A folding propeller's two blades sit between a hub and the part I want from you, which holds the upper ends of the blade bolts. Without it the bolts would be cantilevers.

Measure from the rotor's axis. Two 6 mm shoulder bolts stand 20 mm out on one line. Two M3 screws stand 11.5 mm out on the line across it, and pull your part down on a central bridge of 20 x 30 mm, the long side along the screws' line. Under each bolt hole a disc spring of 12.5 mm diameter presses up against you.

At 4,400 rpm each blade pulls outward with 1.3 kN, and half of that, about 650 N a bolt, comes to your part, in opposite directions. It must stay balanced. Outdoors; 900 a year.

The blades' pull lies in the plane of the part, and the disc springs add up to 150 N upward at each bolt. Even if the M3 screws alone held that down, 20 mm away, the 23 mm of metal left on their line would see 150 × 20 / (23 × 3² / 6) = 87 MPa in bending, far below the 500 MPa or so at which 7075-T6 yields. So a flat plate does the job. I cut it by laser from 3 mm 7075-T6, then tumble and anodise it.

The outline is a rounded rhombus of about 58 x 40 mm, long between the blade bolts and wide at the M3 screws, and symmetrical for balance. Each nose reaches 8.8 mm past its bolt's centre, enough to cover the disc spring's 6.25 mm radius.

Across a bolt hole about 45 mm² of metal is left, so 650 N gives 14 MPa. Bearing on the bolt is 650 / (6 × 3) = 36 MPa. Both are low for 7075, which suits a part loaded at every start. Bolt holes are 6.2 mm, so that both shoulders pass through the cap and still find the hub's 6 mm holes, and the screw holes are 3.4 mm. A 10 mm hole is cut in the centre.

The model, in CadQuery:

```python
"""Hub cap."""

import cadquery as cq

CLEAR = {3: 3.4, 4: 4.5, 5: 5.5}  # clearance holes, ISO 273
HUB_PILOT = 10
HUB_PCD = 23
HUB_CAP_T = 3
BLADE_PIVOT = 20
BLADE_BOLT = 6
HUB_HOLES = [(0, HUB_PCD / 2), (0, -HUB_PCD / 2)]
BLADE_HOLES = [(BLADE_PIVOT, 0), (-BLADE_PIVOT, 0)]


hub_outline = [(36, 0), (0, 24), (-36, 0), (0, -24)]

cap = (
    cq.Workplane("XY")
    .polyline(hub_outline)
    .close()
    .extrude(HUB_CAP_T)
    .edges("<Y or >Y")
    .fillet(20)
    .edges("<X or >X")
    .fillet(9)
)

cap = (
    cap.faces(">Z")
    .workplane(origin=(0, 0, 0))
    .pushPoints(HUB_HOLES)
    .hole(CLEAR[3])
    .pushPoints(BLADE_HOLES)
    .hole(BLADE_BOLT + 0.2)
    .pushPoints([(0, 0)])
    .hole(HUB_PILOT)
)

result = cap
```
